- Small pins on a chiller's front panel, from which a sheet-steel cover hangs. Four per machine, 6,000 a year.
- Datum: the panel's front face.
- Panel: 1.2 mm low-carbon steel with a 7.2 mm hole for each pin. The pin is fixed for good before the panel is painted, and the visible side must stay clean.
- Cover: a 1.2 mm sheet lip, 0.3 mm in front of the panel. Its keyholes have an 8.4 mm eye and a slot 4.4 mm wide above it.
- To remove the cover, the user lifts it 8 mm and pulls it forward. It must slide without jamming, and must not come off forward while it hangs.
- The cover weighs about 0.47 kg, or 4.6 N. One pin may have to bear all of it.
- Indoors, with splashes of water and glycol.

The pin must pass a keyhole's eye, hold behind its slot, and sit in the panel with no weld showing in front. I turn it from S235 bar, which welds readily to the panel's low-carbon steel and is painted with it.

- **Head, 7 mm.** It has 0.7 mm all round in the 8.4 mm eye, and can't pull through the 4.4 mm slot. It also fits through the panel's 7.2 mm hole, so the pin goes in from behind.
- **Neck, 3 mm across and 2 mm long.** The 1.2 mm lip has 0.8 mm of play and slides freely. With the whole cover on one pin, 4.6 N × 1.4 mm on 2.65 mm³ gives 2.4 MPa.
- **Shank, 7.1 mm.** It fills the panel's thickness and centres the pin.
- **Flange, 9.5 × 1 mm.** It stops against the panel's back, where the weld is out of sight.

The head tapers to 6 mm, which helps the eye find it.

CAD program (build123d, mm):

```python
"""Cover pin."""

from build123d import *

T = 1.2
PIN_D = 3
PIN_HEAD = 7
PIN_SEAT = 7.2


def turned(profile, mode=Mode.ADD):
    """Revolves a run of (diameter, z), closed along the axis."""
    with BuildSketch(Plane.XZ) as section:
        Polygon((0, profile[0][1]), *[(d / 2, z) for d, z in profile if d], (0, profile[-1][1]), align=None)
    revolve(section.sketch, Axis.Z, mode=mode)


COVER_PIN = [(9.5, -2.2), (9.5, -T), (PIN_SEAT - 0.1, -T), (PIN_SEAT - 0.1, 0), (PIN_D, 0), (PIN_D, 2), (PIN_HEAD, 2), (PIN_HEAD - 1, 3.3)]
profile = COVER_PIN

with BuildPart() as part:
    turned(profile)

result = part.part
```
